A solenoid valve switches the vacuum to the wafer chuck of a spin coater. It has to stand upright inside the cabinet, on the steel base plate, and this bracket holds it there.

Use the valve's flat back and the base plate's top as datums. The valve's body is 44 mm high, 27 mm wide and 18 mm thick, centred 42 mm above the base; its coil reaches 34 mm higher. Two through holes for M3 screws lie 17.5 mm above and below its centre, both 9 mm to the right as seen from the cabinet's front, which the valve's back faces. Hose fittings leave from its two narrow sides. The base has two M4 threads, 28 mm apart and 16 mm in front of the valve's back, centred on the valve. Posts begin 34 mm in front of it.

Valve and fittings weigh about 170 g. Hoses tug at them, and the spindle shakes the base at up to 100 Hz. The place is dry, at 15 to 35 °C. Yearly quantity: 100.

A valve of 170 g weighs 1.7 N, so a simple angle carries it: one laser-cut blank of 3 mm galvanised steel with one bend. The bend's inner radius is 3 mm too, which keeps steel and zinc from cracking. The zinc is already on the sheet, and in the dry part of the cabinet it needs no paint. There is no tool to pay for at 100 a year.

The upright is 46 mm wide and 70 mm high. It backs the whole valve body, which ends at 64 mm, and the coil stands free from 70 mm up. Its two 3.4 mm holes are at 24.5 and 59.5 mm, 9 mm off the middle, because that is where the valve has its own.

The foot points forward, away from the valve, so that a key reaches its screws from above. It is 25 mm long and stays 9 mm short of the posts. The 4.5 mm holes lie 16 mm out. A 7 mm screw head there begins at 12.5 mm, well clear of the bend, which ends 6 mm from the valve's face.

The sheet's thickness is set by the spindle's shaking, not by the weight. The valve's mass lies about 57 mm up, and the sheet can bend below the valve and in the foot as far as the screws. A 2 mm sheet would give about 67 N/mm and a resonance near 100 Hz, right at the top of the spindle's range. At 3 mm it is 3.4 times as stiff, about 226 N/mm, and the resonance lies at about 180 Hz.

CAD program (CadQuery, mm):

```python
"""Vacuum bracket. The valve hangs on the face y = 0; the foot points forward."""

import cadquery as cq

CLEAR = {3: 3.4, 4: 4.5, 5: 5.5, 6: 6.6}  # clearance holes
BEND_R = 3  # as thick as the sheet
BRACKET_T, BRACKET_FOOT, BRACKET_SCREW_OUT = 3, 25, 16  # the thickness keeps the resonance above the spindle's shaking
VACUUM_W = 46
VACUUM_H = 70
VACUUM_SCREWS = 28
VALVE_Z = 42  # on the bracket
VALVE_HOLES = [(-17.5, 9), (17.5, 9)]


def pair(across, at=(0, 0)):
    return [(at[0] + i * across / 2, at[1]) for i in (-1, 1)]


def angle_section(along_x, along_y, thick, radius=BEND_R):
    """A sheet bent square, with its outer corner on the origin."""
    return (
        cq.Sketch()
        .polygon([(0, 0), (along_x, 0), (along_x, thick), (thick, thick), (thick, along_y), (0, along_y), (0, 0)])
        .vertices(cq.selectors.NearestToPointSelector((thick, thick, 0)))
        .fillet(radius)
        .reset()
        .vertices(cq.selectors.NearestToPointSelector((0, 0, 0)))
        .fillet(radius + thick)
        .reset()
    )


bracket = (
    cq.Workplane(cq.Plane(origin=(0, 0, 0), xDir=(0, -1, 0), normal=(-1, 0, 0)))
    .placeSketch(angle_section(BRACKET_FOOT, VACUUM_H, BRACKET_T))
    .extrude(VACUUM_W / 2, both=True)
)
foot_holes = (
    cq.Workplane("XY")
    .pushPoints(pair(VACUUM_SCREWS, (0, -BRACKET_SCREW_OUT)))
    .circle(CLEAR[4] / 2)
    .extrude(BRACKET_T)
)
valve_holes = (
    cq.Workplane("XZ")
    .pushPoints([(across, VALVE_Z + along) for along, across in VALVE_HOLES])
    .circle(CLEAR[3] / 2)
    .extrude(BRACKET_T)
)

result = bracket.cut(foot_holes).cut(valve_holes)
```
